- One of three posts that carry a robot's upper body over an open gap in which a laser scanner looks round.
- Datum: the deck's top face, height 0. The plate above has its underside at height 100.
- Both plates are 4 thick and have a 6.6 hole on the post's axis, for M6 × 16 screws from outside.
- Worst load, from people pushing the figure: 600 N along the post, either way, and 150 N across it.
- The scanner's axis is 99 from the nearest post, and a post may hide at most 12° of its view.
- Visible, in humid air with drips.
- Yearly need: 60.

The post has to be stiff and thin at once. At 99 mm from the scanner, 12° is about 21 mm; a 14 mm post hides 8°.

Strength is checked at the threaded ends, where the M6 hole leaves 126 mm². There 600 N gives 5 N/mm². With both ends held flat, 150 N across bends the post with 150 × 50 = 7.5 N m, or 29 N/mm². Both are small for stainless steel.

It is made from 303 bright bar, which cuts and taps freely and needs no coating in damp air. Each length is faced to 100 mm, drilled and tapped in the lathe, so the ends are square to the axis and the two plates stay parallel. The threads are 16 mm deep; the screws use 12 mm, twice their diameter. A 0.5 mm chamfer breaks the rims.

The model, in CadQuery:

```python
"""Load post."""

import cadquery as cq

PITCH = {3: 0.5, 4: 0.7, 5: 0.8, 6: 1, 8: 1.25}  # ISO coarse threads
LEAD_IN = 0.5
GAP = 100
POST_D, POST_THREAD = 14, 16


def tapped(body, face, size, depth):
    """A blind thread in the middle of a face, drilled three pitches deeper."""
    return (
        body.faces(face).workplane()
        .hole(size, depth)
        .faces(face).workplane()
        .hole(size - PITCH[size], depth + 3 * PITCH[size])
    )


post = (
    cq.Workplane("XY")
    .circle(POST_D / 2)
    .extrude(GAP)
    .edges("%CIRCLE")
    .chamfer(LEAD_IN)
)
for end in ("<Z", ">Z"):
    post = tapped(post, end, 6, POST_THREAD)

result = post
```
